Loose wires and a circuit board lie in the base of a linear stage, and a lid must keep them from the table, whose strong magnets sweep over it at up to 0.6 m/s. Taking the stage's centre and mounting face as datum (x across, y along the travel, mm), the lid drops into a recess 60.6 x 22.6 centred at y 33.5, with a ledge at z 6.2, 3 corner radii and M2 threads at (±27.3, 38). Sockets below reach z 5.9, and the magnets pass at z 8.2. An encoder head with 3 corner radii stands up to z 7.6 between x 17.3 and 25.1, as far as y 31, and must stay open from above. Service staff lift the lid off; 200 are made each year.

An aluminium lid would brake the table, as the moving magnets would raise eddy currents in it. This one is phenolic laminate, milled from 1.5 mm sheet taped to a spoil board.

The thickness puts its top at z 7.7, 0.5 mm under the magnets, and its underside 0.3 mm above the sockets. It carries no load beyond the push of the wires.

The outline is 60 x 22 mm, 0.3 mm smaller than the recess all round, with 3 mm radii to match. The corner at the encoder head is cut away from x 17 and up to y 31.3, so the head can be unscrewed with the lid on. An arm about 13 mm wide remains beyond it for the right screw. The lid must come off before the head is drawn out: the table always covers the head's near end, so the head can only leave along y, and the arm's underside lies 1.4 mm below its top. Both holes are countersunk 1.05 mm deep, so the heads lie flush and the table cannot catch them.

The part in build123d (millimetres):

```python
"""Wire cover. Keeps the wires from the table. Laminate, so the magnets raise no eddy currents in it.
x and y are the stage's; z 0 is the cover's underside, which lies 6.2 above the mounting face"""

from build123d import *

SEAT_PLAY = 0.3
HEAD_X = 21.2
HEAD_Y = 20
HEAD_W = 7.8
HEAD_L = 22
HEAD_END = HEAD_Y + HEAD_L / 2
COVER_W, COVER_L, COVER_T, COVER_R, COVER_Y = 60, 22, 1.5, 3, 33.5
COVER_SCREWS = [(side * 27.3, 38) for side in (-1, 1)]
CSK_D = 4.5
M2_CLEAR = 2.4


def cover_outline():
    with BuildSketch() as sketch:
        with Locations((0, COVER_Y)):
            Rectangle(COVER_W, COVER_L)
        with Locations((HEAD_X - HEAD_W / 2 - SEAT_PLAY, HEAD_END + SEAT_PLAY)):  # goes round the read head
            Rectangle(COVER_W, COVER_L, align=(Align.MIN, Align.MAX), mode=Mode.SUBTRACT)
        fillet(sketch.vertices(), COVER_R)
    return sketch.sketch


with BuildPart() as cover:
    extrude(cover_outline(), COVER_T)
    with Locations(*[(x, y, COVER_T) for x, y in COVER_SCREWS]):
        CounterSinkHole(M2_CLEAR / 2, CSK_D / 2, counter_sink_angle=90)

result = cover.part
```
